A locker door's striker passes through a slot in the lining to reach a latch inside. Dust and water must not follow it past the latch into the books.

- The latch's case faces the lining across a gap of 2.8 mm. That face is 13 mm deep and 58 mm high.
- One long edge of the face lies against a sheet bulkhead, which spans the gap.
- The striker's way starts at the bulkhead, reaches 8 mm from it, and is 18 mm high, centred on the face.
- The striker is a thin steel plate that swings in with the door and must not rub.
- The piece is stuck to the latch before that is fitted, and must not push the latch out of line.
- 400 a year.

The gap is fixed by sheet metal and will vary by some tenths, so the seal has to be soft. Foam 4 mm thick, squeezed to 2.8 mm, is compressed by 30%: enough to follow the faces, and gentle on the latch.

The bulkhead already shuts one side, so I leave the frame open there and make a C. Its back is 5 mm wide and its two arms are 11 mm high. They leave a way of 8 × 18 mm for the striker. The outside, 13 × 40 mm, uses the full depth of the case but not its full height, because more foam would only add force.

It is cut flat by laser, which needs no die at this number. The outer corners have a radius of 2 mm, so they don't lift when the latch is slid into place.

The model, in CadQuery:

```python
"""Latch seal."""

import cadquery as cq

LATCH_T = 13

seal = (
    cq.Workplane("XY")
    .box(LATCH_T, 40, 4, centered=(True, True, False))
    .edges("|Z")
    .fillet(2)
    .translate((-LATCH_T / 2, 0, 0))
)

opening = (
    cq.Workplane("XY")
    .box(10, 18, 4, centered=(True, True, False))
    .edges("|Z")
    .fillet(1)
    .translate((-3, 0, 0))
)
seal = seal.cut(opening)  # the bulkhead is its fourth side

result = seal
```
